Two of these pieces complete the crossed frame of a vacuum glass lifter. Each carries one gripping pad and is also an airtight store of vacuum.

Distances run along the arm from the frame's centre:
- At 35 mm it is welded to the side of a through-going beam, 50 mm high with 5 mm corners.
- At 165 mm a plate of 70 x 50 mm with 5 mm corners closes it, and the arm continues beyond.
- Two threaded air bosses with 15.8 mm spigots enter the front wall at 97 and 146 mm, on the centre line.
- M5 studs are welded to the back at 150 mm, 20 mm to each side.
- A ring of 112 mm outside diameter, centred on the frame, is welded to the front wall.
- Worst load: 2.0 kN at 270 mm, square to the frame, when half of the pads have failed.
- Inside pressure down to -85 kPa; store at least 0.3 l.
- 400 a year.

One piece of tube can be both arm and tank, provided all its seams are tight. Standard S355 box section of 70 x 50 mm matches the end plate, so the weld runs round one continuous edge.

A wall of 2.5 mm is enough for both duties. At the inner end, 2.0 kN x 235 mm over 9,040 mm³ gives 52 MPa. The vacuum bends the 65 mm wide faces by a further 0.085 x 65² / (2 x 2.5²) = 29 MPa. The wall is also thick enough for tight welding and for the studs, which need no hole into the store.

Both ends are sawn square, 130 mm apart, and the inside holds about 0.38 l. At the inner end the front and back walls face the rounded corners of the through-going beam, across a gap that opens from 0.7 mm inside to 5 mm outside. The weld must fill this groove to the full thickness of the wall; under the ring it is ground flush and leak-tested before the ring goes on. The two 16 mm holes are drilled through the front wall only. The back stays closed, which saves two seams that could leak.

The part in CadQuery (millimetres):

```python
"""Short beam."""

import cadquery as cq

BEAM_W, BEAM_D, BEAM_WALL, BEAM_R = 70, 50, 2.5, 5
RESERVE_AT = 165
PORT_AT = (97, 146)
BOSS_D = 16


def box_section(w, d, wall, r):
    return (
        cq.Sketch()
        .rect(w, d)
        .vertices()
        .fillet(r)
        .reset()
        .face(cq.Sketch().rect(w - 2 * wall, d - 2 * wall).vertices().fillet(r - wall), mode="s")
    )


def beam(start, end):
    """A length of the frame's box section along x."""
    return (
        cq.Workplane("YZ", origin=(start, 0, 0))
        .placeSketch(box_section(BEAM_W, BEAM_D, BEAM_WALL, BEAM_R))
        .extrude(end - start)
    )


start = BEAM_W / 2

ports = (
    cq.Workplane("XY")
    .pushPoints([(r, 0) for r in PORT_AT])
    .circle(BOSS_D / 2)
    .extrude(BEAM_D)
)

result = beam(start, RESERVE_AT).cut(ports)
```
